On a reception robot's left front, the chest panel and the body shell (both 4 mm) meet with a 1.5 mm gap. Back this seam from 690 to 990 mm above the floor. A ring resting on the top end brings up to 200 N.

Measured from the floor and the robot's axis:

- Panel edge: 114 mm out at height 547, straight to 143 at 915, then curving to 131 at 999.
- Screen flat: 115 mm forward at height 733, leaning back 5.5 degrees. It ends under a brow at 926 (slope 17 degrees, edge radius 7).
- Elsewhere the skin reaches 194 out / 146 forward at 660, 195/140 at 780, 197/131 at 900, 197/122 at 998; exponent 2.3, centred 10 mm behind the axis, so that the half depth about that centre is 10 mm more.
- Screen clamps cross 27 mm behind the flat, out to 113 mm.

100 a year.

Panel and shell need a common bed that follows flat, brow and curved flank at once. Printing in PETG gives that face directly.

The rail is a band along the panel's edge that reaches 12 mm under each sheet, 25.5 mm wide with the gap. Under one sheet that is 12 × 300 = 3,600 mm², so 200 N shears the glue with 0.06 MPa. The face stands 0.28 mm off the sheets, because formed sheet rounds off at the brow and the glue has to make up for it.

The back is a plane 24 mm behind the screen's flat. It clears the clamps by 3 mm, leaves nearly 20 mm of depth behind the flat, and is the face it prints on. Above the brow, the sharp inner ridge is cut off flat 94 mm forward of the axis. That narrows the bed under the panel there, to about 7 mm at the top end, but takes only some 5% of its area, and the glue stays at 0.06 MPa.

The model, in FreeCAD:

```python
"""Left chest rail. Its origin is the middle of the screen's flat: X points to the robot's left, Y up the flat and Z forward out of it."""

import math
import FreeCAD as App
import Part
from FreeCAD import Vector

TOP = 998
WALL = 4
GAP = 1.5
PAST = 10  # each half's section is centred this far past the parting, for draft
TRUNK = [(10, 220, 220, 2.0), (130, 220, 218, 2.0), (240, 214, 205, 2.05), (340, 206, 186, 2.15), (440, 199, 167, 2.3), (540, 195, 153, 2.35),
         (660, 194, 146, 2.3), (780, 195, 140, 2.3), (900, 197, 131, 2.3), (TOP, 197, 122, 2.3), (1050, 196, 116, 2.3)]
SCREEN_Y, SCREEN_Z, SCREEN_LEAN = -115, 733, 5.5  # middle of the flat that carries the screen
BROW_Z, BROW_SLOPE = 926, 17
LIP_R, LIP_END, LIP_REACH = 7, 66, 50  # brow: radius of the edge, angle at which it meets the skin, length drawn
PANEL_EDGE = [(114, 547), (143, 915), (131, TOP + 1)]  # half width, height
RIB_TO = 990
CHEST_RAIL_LAP, CHEST_RAIL_BACK = 12, 24  # under the chest panel and under the body; depth behind the screen's flat
CHEST_RAIL_FROM, CHEST_RAIL_BOND = 690, 0.28  # a separate rail backs the seam below this height; the glue line allows for the sheet's rounding at the brow
CHEST_RAIL_RIDGE_Y = -94  # above the brow their sharp inner ridge is cut off flat
SCREEN = App.Placement(Vector(0, SCREEN_Y, SCREEN_Z), App.Rotation(Vector(1, 0, 0), 90 - SCREEN_LEAN))


def polar(r, angle):
    return r * math.cos(math.radians(angle)), r * math.sin(math.radians(angle))


def spline(points, start, end):
    """The smooth cubic that passes the points at parameters 0, 1, 2... and has these derivatives at its ends."""
    count = len(points) - 2
    second, last_but_one = points[0] + start * (1 / 3), points[-1] - end * (1 / 3)
    diagonal = [3.5] + [4.0] * (count - 2) + [3.5]
    right = [p * 6 for p in points[1:-1]]
    right[0] = right[0] - second * 1.5
    right[-1] = right[-1] - last_but_one * 1.5
    for k in range(1, count):
        factor = 1 / diagonal[k - 1]
        diagonal[k] -= factor
        right[k] = right[k] - right[k - 1] * factor
    inner = [right[-1] * (1 / diagonal[-1])]
    for k in reversed(range(count - 1)):
        inner.append((right[k] - inner[-1]) * (1 / diagonal[k]))
    poles = [points[0], second] + inner[::-1] + [last_but_one, points[-1]]
    curve = Part.BSplineCurve()
    curve.buildFromPolesMultsKnots(poles, [4] + [1] * count + [4], [float(k) for k in range(count + 2)], False, 3)
    return curve


def half_section(z, a, b, n):
    points = []
    for k in range(17):
        c, s = polar(1, 180 * k / 16)
        r = (abs(c) ** n + abs(s) ** n) ** (-1 / n)
        points.append(Vector(a * r * c, PAST - (b + PAST) * r * s, z))
    step = math.pi * (b + PAST) / 16
    curve = spline(points, Vector(0, -step, 0), Vector(0, step, 0))
    return Part.Wire([curve.toShape(), Part.makeLine(points[-1], points[0])])


def loft(sections):
    return Part.makeLoft(sections, True, False, False, 8)


def trunk(inset=0.0):
    """One half of the column, facing -Y, so far inside the outer skin."""
    return loft([half_section(z, a - inset, b - inset, n) for z, a, b, n in TRUNK])


def on_skin(z, bearing=0.0):
    """The point where a level ray from (0, 0, z) leaves that half."""
    start, way = Vector(0, 0, z), Vector(*polar(1, bearing - 90))
    ray = trunk().common(Part.makeLine(start, start + way * 400))
    return max((v.Point for v in ray.Vertexes), key=lambda point: point.dot(way))


def flat_y(z, inset=0.0):
    return SCREEN_Y + (z - SCREEN_Z) * math.tan(math.radians(SCREEN_LEAN)) + inset / math.cos(math.radians(SCREEN_LEAN))


def lip(z, slope, inset):
    """What stands beyond a step in the front skin: a sloping face that rounds into the skin above it."""
    a, depth, n = on_skin(z, bearing=89.9).x, -on_skin(z).y, min(TRUNK, key=lambda section: abs(section[0] - z))[3]
    along, up = Vector(*polar(1, slope)), Vector(*polar(1, slope + 90))
    centre = up * LIP_R - along * (LIP_R * (1 + up.x) / along.x)
    edge = [centre + Vector(*polar(LIP_R - inset, turn - 90)) for turn in (slope, (slope + LIP_END) / 2, LIP_END)]
    runs = [[edge[0] - along * LIP_REACH, edge[0]], edge + [edge[-1] + Vector(*polar(run, LIP_END)) for run in (2, 5, 10, 16)]]
    return [loft([half_section(z + p.y, a + p.x, depth + p.x, n) for p in run]) for run in runs]


def chest(inset=0.0):
    """The front half with the flat for the screen and the brow over it, as far down as the rail needs."""
    foot, top = CHEST_RAIL_FROM - 14, BROW_Z + 14
    half_width = PANEL_EDGE[1][0] + 20
    front = flat_y(foot) - LIP_REACH
    corners = [(flat_y(foot, inset), foot), (flat_y(top, inset), top), (front, top), (front, foot)]
    outline = Part.makePolygon([Vector(-half_width, y, z) for y, z in corners + corners[:1]])
    scoop = Part.Face(outline).extrude(Vector(2 * half_width, 0, 0))
    for solid in lip(BROW_Z, BROW_SLOPE, inset):
        scoop = scoop.cut(solid)
    return trunk(inset).cut(scoop)


def panel_side(grow=0.0):
    """The left edge of the chest panel seen from the front: its foot, then the start, middle and end of its arc."""
    foot, wide, top = [Vector(x, 0, z) for x, z in PANEL_EDGE]
    slant, chord = wide - foot, top - wide
    normal = Vector(slant.z, 0, -slant.x).normalize()
    radius = chord.dot(chord) / (-2 * chord.dot(normal))
    centre = wide - normal * radius
    end = (top - centre).normalize()
    middle = (normal + end).normalize()
    return [foot + normal * grow] + [centre + way * (radius + grow) for way in (normal, middle, end)]


foot = CHEST_RAIL_FROM
top = RIB_TO

outer = panel_side(GAP + CHEST_RAIL_LAP)
inner = panel_side(-CHEST_RAIL_LAP)
outline = Part.Wire([
    Part.makeLine(outer[0], outer[1]),
    Part.Arc(outer[1], outer[2], outer[3]).toShape(),
    Part.makeLine(outer[3], inner[3]),
    Part.Arc(inner[3], inner[2], inner[1]).toShape(),
    Part.makeLine(inner[1], inner[0]),
    Part.makeLine(inner[0], outer[0]),
])
band = Part.Face(outline).extrude(Vector(0, -300, 0))
band = band.common(Part.makeBox(400, 300, top - foot, Vector(0, -300, foot)))

front = Part.makeBox(400, 500, 150, Vector(0, -150, -CHEST_RAIL_BACK))
band = band.common(front.transformed(SCREEN.toMatrix()))
band = band.common(chest(WALL + CHEST_RAIL_BOND))
band = band.cut(Part.makeBox(400, 50, TOP - BROW_Z, Vector(-200, CHEST_RAIL_RIDGE_Y - 50, BROW_Z)))

result = band.transformed(SCREEN.inverse().toMatrix())
Part.show(result)
```
